Trolleys dock at the flank of a mobile robot, and one pin sets their position. 20 pins a year.

The pin stands out level from a steel post. Distances are from the post's face.
- Post: 75 mm wide, 30 mm deep, its top 37.5 mm above the pin's axis. It may be bored and tapped.
- A sheet tray hangs in front of the post, its outer face at 7 mm. Its opening round the pin is 62 mm wide and reaches 31 mm above and 40 mm below the axis. The tray must lift 8 mm and come off over the pin, and the opening should look closed.
- Trolley's bush: 16.5 mm bore, from 45 to 75 mm when docked; free beyond it to 110 mm.
- A trolley arrives up to 4 mm off centre.
- Side load when docked: 500 N.
- Bare hands, cleaning agents and frequent rubbing.

The pin is rubbed bright by every docking, so a coating wouldn't last. I turn it from 303 stainless, which cuts well and needs no finish.

The working length is 16 mm in diameter, from 37 to 77 mm, and covers the whole bush. Ahead of it the pin tapers to 8 mm at 99 mm. In a 16.5 mm bore that tip can be just over 4 mm off centre and still enter.

With 500 N at the bush's far end, the 16 mm section sees 500 x 38 mm = 19 Nm, about 47 MPa. Behind it the shank grows to 24 mm.

A 60 mm flange, 13 mm thick, fills the tray's 62 mm opening to within 1 mm at the sides and top, and still lets the tray pass. Below the flange the tray's lift leaves a gap of 10 mm; there one sees the post's face, 7 mm behind the tray's. Four M5 screws on a 44 mm circle hold it. A 15.97 mm spigot, 12 mm long, enters a 16 mm hole in the post, so the screws aren't sheared by the side load. They do hold its tilt: 500 x 75 mm = 37.5 Nm about the flange's edge pulls on one screw with up to about 430 N, which is little for an M5.

The model, in OpenSCAD:

```openscad
// Locating pin.

$fn = 96;

eps = 0.01;

CLEAR_5 = 5.5;
PIN_SCREWS = [for (k = [0:3]) 45 + 90 * k];
screw_circle = 44;
flange = 13;

function toward(a, b, reach) = a + (b - a) / norm(b - a) * reach;

// A body of revolution about z through the corners [diameter, z] or [diameter, z, chamfer].
module turned(profile) {
    n = len(profile);
    points = [for (p = profile) [p[0] / 2, p[1]]];
    rotate_extrude()
        polygon([
            for (k = [0:n - 1])
                each len(profile[k]) > 2
                    ? [for (other = [points[(k + n - 1) % n], points[(k + 1) % n]])
                        toward(points[k], other, profile[k][2])]
                    : [points[k]]
        ]);
}

// Places on a bolt circle of that diameter.
module ring_of(circle, angles, z = 0) {
    for (a = angles)
        rotate([0, 0, a])
            translate([circle / 2, 0, z])
                children();
}

module hole(d, depth) {
    translate([0, 0, -depth - eps])
        cylinder(d = d, h = depth + 2 * eps);
}

difference() {
    turned([
        [0, -12], [15.97, -12, 0.5], [15.97, 0],
        [60, 0, 0.5], [60, 13, 1],
        [24, 13], [24, 37, 1],
        [16, 37], [16, 77], [8, 99, 0.5], [0, 99]
    ]);
    ring_of(screw_circle, PIN_SCREWS, flange)
        hole(CLEAR_5, flange);
}
```
